Two 12 mm plates hang from the sides of a crane's boom, 250 mm apart inside, and hold the pin of the cylinder that raises it. They need a cross member just ahead of the pin, and this part is it. The datum is the centre of the boom's round belly, whose outside radius is 125 mm. The hoist rope, 8 mm thick, runs lengthwise under the boom with its centre 186 mm below the datum, and must never be touched. The cylinder pushes with up to 245 kN, and slewing tries to lean the plates sideways. It works outdoors. The yearly number is 200.

The plates carry the cylinder's push in their own planes, but alone they would lean sideways, as they are only fixed along the boom. A cross plate that touches both plates and the belly stops that.

I cut it as a saddle from 12 mm S355, the same thickness as the plates it joins. It is 250 mm wide, and its upper edge is an arc of 125.1 mm radius, so it seats on the belly with a gap the weld can fill. Its horns rise to 55 mm below the belly's centre, which gives 113 mm of seam on each side plate.

The rope sets the lower edge. It lies 168 mm below the centre, 14 mm above the rope, and leaves 43 mm of depth under the belly. The piece has no holes or bends, so laser cutting finishes it before welding.

The model, in CadQuery:

```python
"""Luffing web, drawn flat: x runs across the boom, y up and z forward. The brief's datum, the belly's centre, is at y = 140."""

import cadquery as cq

SECTIONS = 6
WALL = 4
WEAR = 6
WEAR_PLAY = 0.3
U_AXIS = 140  # the centre of every section's round belly
HALF = [125 - i * (WALL + WEAR + WEAR_PLAY) for i in range(SECTIONS)]
FOOT_PLATE_T = 12

belly = cq.Workplane("XY").center(0, U_AXIS).circle((2 * HALF[0] + 0.2) / 2).extrude(FOOT_PLATE_T)

web = (
    cq.Workplane("XY", origin=(0, -28, 0))
    .box(2 * HALF[0], 85 + 28, FOOT_PLATE_T, centered=(True, False, False))
    .cut(belly)
)

result = web
```
